A laser welding head has a mirror chamber with a 20 mm access bore at the front. It must be closed against fume, and must stop the stray laser light that passes a mirror inside, about 10 W at 1080 nm.

From the bore's axis, x to the right and y up:
- housing face, water-cooled: x −22 to 19, y −21 to 21;
- a scanner box carries on, 0.1 mm lower, to x 57, and should be covered too;
- an O-ring of 1.5 mm cord lies in a seat 24 mm across and 1.2 mm deep;
- M3 threads, 8 mm deep: x −16 and 11, y −14 and 14;
- a screen housing stands up at x −22;
- screw heads must not stand out.

120 heads a year, one cover each.

Stray light turns to heat on the cover's back. Aluminium 6061 leads that heat into the cooled housing, where plastic would burn.

One flat plate, 78.7 x 42 mm, covers both the housing's face and the scanner box, and stops 0.3 mm short of the screen housing. It is cut by laser, then drilled, countersunk and anodised.

All four screws stand round the bore, where the O-ring needs them; pressed flat, the ring is squeezed by 0.3 mm. From the last screws the plate runs 46 mm to its end without a fixing. At 4.76 mm thick it is stiff enough for that. The countersinks are 1.7 mm deep, so the heads lie flush with 3.1 mm of metal under them.

The part in FreeCAD (millimetres):

```python
"""Front cover. The bore's axis is at x -46, y -1 here, and the housing's face at z = 66."""

import FreeCAD as App
import Part
from FreeCAD import Vector

CLEAR = {3: 3.4}
SUNK_HEAD = 2.24  # ISO 10642, in diameters
HOUSING = dict(step=-68, low=-22, mid=20, front=66)
COVER_SCREWS = [(-62, 13), (-35, 13), (-62, -15), (-35, -15)]
SIDE_BOX = dict(right=11)


def block(x0, x1, y0, y1, z0, z1, r):
    """A box with its upright edges rounded."""
    box = Part.makeBox(x1 - x0, y1 - y0, z1 - z0, Vector(x0, y0, z0))
    upright = [e for e in box.Edges if e.BoundBox.ZLength > (z1 - z0) / 2]
    return box.makeFillet(r, upright)


def countersunk(x, y, z, m, depth):
    """The space for a countersunk screw, down from its head's top at z."""
    sink = (SUNK_HEAD * m - CLEAR[m]) / 2
    hole = Part.makeCylinder(CLEAR[m] / 2, depth - sink, Vector(x, y, z - depth))
    head = Part.makeCone(CLEAR[m] / 2, SUNK_HEAD * m / 2, sink, Vector(x, y, z - sink))
    return hole.fuse(head)


h = HOUSING
cover = block(h["step"] + 0.3, SIDE_BOX["right"], h["low"], h["mid"], h["front"], h["front"] + 4.76, 1.5)
for x, y in COVER_SCREWS:
    cover = cover.cut(countersunk(x, y, h["front"] + 4.76, 3, 4.76))

result = cover.removeSplitter()
Part.show(result)
```
